- Turns a shaking blade with the barrel round it, and clamps the blade's socket on its rod.
- Datum: the rod's axis; the pin lies square to it.
- Socket: slit in two halves. The near half has a 3 mm hole with a 4.5 mm spot face 5.5 mm from the axis. The far half is tapped M3 from 3 to 6 mm beyond the axis. The rod's cross hole is 3 mm.
- A 3 × 7 × 3 mm ball bearing, inner ring 4.3 mm across, runs in a slot of the barrel's wall between 13 and 16.9 mm from the axis. A sleeve slides over the wall outside.
- Worst load: a jammed blade with 1 N m on the barrel, which is 68 N at the bearing. It also shakes at 1,400 m/s².
- Goes in from outside, through the slot.
- 800 a year.

One turned pin does both jobs. Its tip is threaded M3 over 3.6 mm and its 4.2 mm shoulder lands on the spot face, so screwing it in closes the slit. The 2.98 mm shank fits the 3 mm holes, and its chamfered point draws rod and socket into line.

The shoulder continues as the body out to 13.2 mm. At 4.2 mm it backs the bearing's 4.3 mm inner ring and stays off the outer one. The journal is 2.98 mm, which leaves 0.02 mm for retaining compound. It ends 16.2 mm from the axis, inside the barrel's wall, so the sleeve passes.

With a jammed blade, 68 N acts 9.2 mm outside the spot face: 68 × 9.2 / 2.6 mm³ = 240 MPa in the shank, before clamping tension. That calls for 42CrMo4 rather than free-cutting steel. A slot 0.6 mm wide across the outer end takes a screwdriver, as a head wouldn't fit.

CAD program (build123d, mm):

```python
"""Steering pin, standing on its threaded tip at z = 0. The rod's axis crosses it at z = 6, and names that end in _Y count outward from there."""

from build123d import *

M3 = 3


def above(origin, outline):
    """An outline given by distances from the rod's axis, counted anew from the pin's tip."""
    return [(d, round(z - origin, 3)) for d, z in outline]


STEER_ROLLER = (3, 7, 3, 4.3)  # 683
BOND_GAP = 0.02
SOCKET_D = 12
STEER_SEAT_Y = 5.5
STEER_ROLLER_Y = 13.2
STEER_PIN_D = 2.98
STEER_BODY_D = 4.2
STEER_TIP_Y = -SOCKET_D / 2
STEER_END_Y = STEER_ROLLER_Y + STEER_ROLLER[2]
STEER_JOURNAL_D = STEER_ROLLER[0] - BOND_GAP
STEER_PIN_OUT = above(STEER_TIP_Y, [(M3 - 0.7, STEER_TIP_Y), (STEER_PIN_D, STEER_TIP_Y + 0.35), (STEER_PIN_D, STEER_SEAT_Y), (STEER_BODY_D, STEER_SEAT_Y), (STEER_BODY_D, STEER_ROLLER_Y),
                                    (STEER_JOURNAL_D, STEER_ROLLER_Y), (STEER_JOURNAL_D, STEER_END_Y - 0.2), (STEER_JOURNAL_D - 0.4, STEER_END_Y)])
DRIVER_SLOT = (0.6, 0.8)  # width, depth


def half_section(outside, inside=()):
    """The half section of a turned piece."""
    back = list(inside)[::-1] or [(0, outside[-1][1]), (0, outside[0][1])]
    with BuildSketch(Plane.XZ) as section:
        Polygon(*[(d / 2, z) for d, z in [*outside, *back]], align=None)
    return section.sketch


DOWN = (Align.CENTER, Align.CENTER, Align.MAX)

with BuildPart() as pin:
    revolve(half_section(STEER_PIN_OUT), Axis.Z)
    with Locations((0, 0, STEER_END_Y - STEER_TIP_Y)):
        Box(STEER_BODY_D, *DRIVER_SLOT, align=DOWN, mode=Mode.SUBTRACT)

result = pin.part
```
